- Turns a handle's rotation into the 4.8 mm lift of a tap's valve. Heights are from its lower end, with the tap shut.
- Head, fixed: M12 x 1.75 female thread from 5.7 to 16.5 mm; a stop collar with an 8 mm bore from 20.7 to 22.7 mm; then a rubber seal with a 7.7 mm hole.
- Valve carrier below: a 5.8 mm stem, 11 mm long, must turn and slide freely inside the spindle. The plate round the stem takes the thrust.
- Handle: 3 mm cross pin at 55.4 mm; hub underside at 50.15 mm; 7.5 mm socket ending in a 140 degree drill point, which starts 2.6 mm above the pin's axis.
- Loads: 3 N m by hand, 1.7 kN thrust.
- Wet, greased with silicone. 100,000 a year.

All its running surfaces share one axis, so it is turned from CW617N bar on a centre, which keeps shank and thread true to each other.

The M12 thread is larger than the 7.9 mm shank, and its upper end forms the stop. It lies at 15.9 mm, 4.8 mm below the collar, so the spindle can't be wound out. The 11.7 mm of full thread keeps at least 8 mm engaged, even fully open.

The shank has 0.1 mm of play in the collar and is finished smooth where the seal runs. Below the thread is a plain 9.7 mm nose.

The stem hole is 6 mm wide and 12 mm deep, 1 mm deeper than the stem is long, so the thrust goes through the end face.

On top, a 7.45 mm spigot seats on its cone in the handle's drill point. The shoulder stays 0.2 mm clear of the hub, so that the cone always seats.

CAD program (CadQuery, mm):

```python
"""Spindle."""

from math import radians, tan
import cadquery as cq

LEAD = 0.3  # chamfer on ends and mouths
NECK_TOP = 21.3
SEAT_Z = 0
HEAD_SEAL = (26, 20.2, 1)  # hard fibre, for M20: the head is tightened on it with 12 N m, and needs no thread lock
SEAT_WASHER, SEAT_SQUEEZE = (16, 4, 4), 0.4  # 80 Shore A
HEAD_H = 16
GUIDE_D, GUIDE_T = 8, 2  # the collar that guides and stops the spindle
BOX_DEPTH = 9.5
BOX_FLOOR = HEAD_H - BOX_DEPTH
STOP_Z = BOX_FLOOR - GUIDE_T
PLATE_T = 2.5
HANDLE_Z = 61.5
HUB_D = 10.5
SOCKET_D, SOCKET_TOP, SOCKET_POINT = 7.5, 2.6, 140  # the spindle seats in the drill's point
SOCKET_RISE = tan(radians(90 - SOCKET_POINT / 2)) / 2  # for each mm of diameter
SOCKET_TIP = SOCKET_TOP + SOCKET_D * SOCKET_RISE
PIN_D = 3
HEAD_Z = NECK_TOP + HEAD_SEAL[2]
WASHER_Z = SEAT_Z - SEAT_SQUEEZE
SPINDLE_Z = WASHER_Z + SEAT_WASHER[2] + PLATE_T
SHANK_D, SHOULDER_GAP, SHOULDER_LEAD = GUIDE_D - 0.1, 0.2, 0.2
SPIGOT_D, SPIGOT_END_D = SOCKET_D - 0.05, 1.5
SCREW_D, SCREW_PITCH, SCREW_LEAD, TURNS = 12, 1.75, 0.5, 2.75  # M12
NOSE_D, NOSE_L, STEM_HOLE_D, STEM_HOLE_L, STEM_HOLE_TIP = 9.7, 2.5, 6, 12, 13.8
NOSE_CONE = (SCREW_D - NOSE_D) / 2
SCREW_TOP = HEAD_Z + STOP_Z - TURNS * SCREW_PITCH - SPINDLE_Z  # meets the head's collar when open
PIN_Z = HANDLE_Z - SPINDLE_Z
SHOULDER_Z = PIN_Z - HUB_D / 2 - SHOULDER_GAP
SPIGOT_TOP, SPINDLE_L = (PIN_Z + SOCKET_TIP - d * SOCKET_RISE for d in (SPIGOT_D, SPIGOT_END_D))


def turned(*outline):
    """A solid of revolution about z, from its outline as (diameter, z)."""
    return (
        cq.Workplane("XZ")
        .polyline([(d / 2, z) for d, z in outline])
        .close()
        .revolve(360, (0, 0, 0), (0, 1, 0))
    )


# nose, thread, shank and spigot
spindle = turned((0, 0), (NOSE_D - 2 * LEAD, 0), (NOSE_D, LEAD), (NOSE_D, NOSE_L),
                 (SCREW_D, NOSE_L + NOSE_CONE), (SCREW_D, SCREW_TOP - SCREW_LEAD), (NOSE_D, SCREW_TOP),
                 (SHANK_D, SCREW_TOP), (SHANK_D, SHOULDER_Z - SHOULDER_LEAD), (SPIGOT_D, SHOULDER_Z),
                 (SPIGOT_D, SPIGOT_TOP), (SPIGOT_END_D, SPINDLE_L), (0, SPINDLE_L))

# holes for the jumper's stem and the handle pin
stem_hole = turned((0, 0), (STEM_HOLE_D + 2 * LEAD, 0), (STEM_HOLE_D, LEAD),
                   (STEM_HOLE_D, STEM_HOLE_L), (0, STEM_HOLE_TIP))
pin_hole = cq.Workplane("XZ").center(0, PIN_Z).circle(PIN_D / 2).extrude(SHANK_D, both=True)

result = spindle.cut(stem_hole).cut(pin_hole)
```
